Bolted seams on a robot arm leave a ring of screw heads open to dust and fingers. Each seam needs a soft closure that a technician can pull off by hand and put back. The seam has a lip 113 mm in diameter and 4 mm wide; beside it runs a 6 mm groove with the heads, whose washers reach out to 112 mm. The neighbours are 116 mm in diameter, some 117 mm, and the closure should end flush with the smaller ones. It goes on after the arm is bolted together, and may have to pass over a joint barrel 120 mm across and 156 mm long. Grease and hand sweat occur. There are 250 seams a year.

A plain closed rubber band does it, without clip or joint. It is 10 mm wide, the lip plus the groove, and 116 mm outside, like the smaller neighbours. Only where the lip stretches it does it stand about 0.5 mm proud.

The wall is 2 mm, which makes the bore 112 mm. That is 1 mm less than the lip, so the band grips by its own stretch of about 1%, and it just meets the washers in the groove.

To pass a joint barrel it must reach at most 2 × (120 + 156) = 552 mm round, against 352 mm at rest. That is a stretch of 57%, which nitrile rubber stands easily, and it also bears grease.

At this size the band is simply a slice of extruded tube, cut square. No mould is needed, and the cut faces disappear between the two shoulders.

The part in FreeCAD (millimetres):

```python
"""Large seam band. Its bore is under the lip's size, so it grips."""

import FreeCAD as App
import Part
from FreeCAD import Vector

BAND_WALL = 2
port_r = 58
lip = 4
groove = 6
band = lip + groove

inner_r = port_r - BAND_WALL
outer_r = port_r
z0 = 0
z1 = band

outer = Part.makeCylinder(outer_r, z1 - z0, Vector(0, 0, z0))
bore = Part.makeCylinder(inner_r, z1 - z0, Vector(0, 0, z0))
ring = outer.cut(bore)

result = ring
Part.show(result)
```
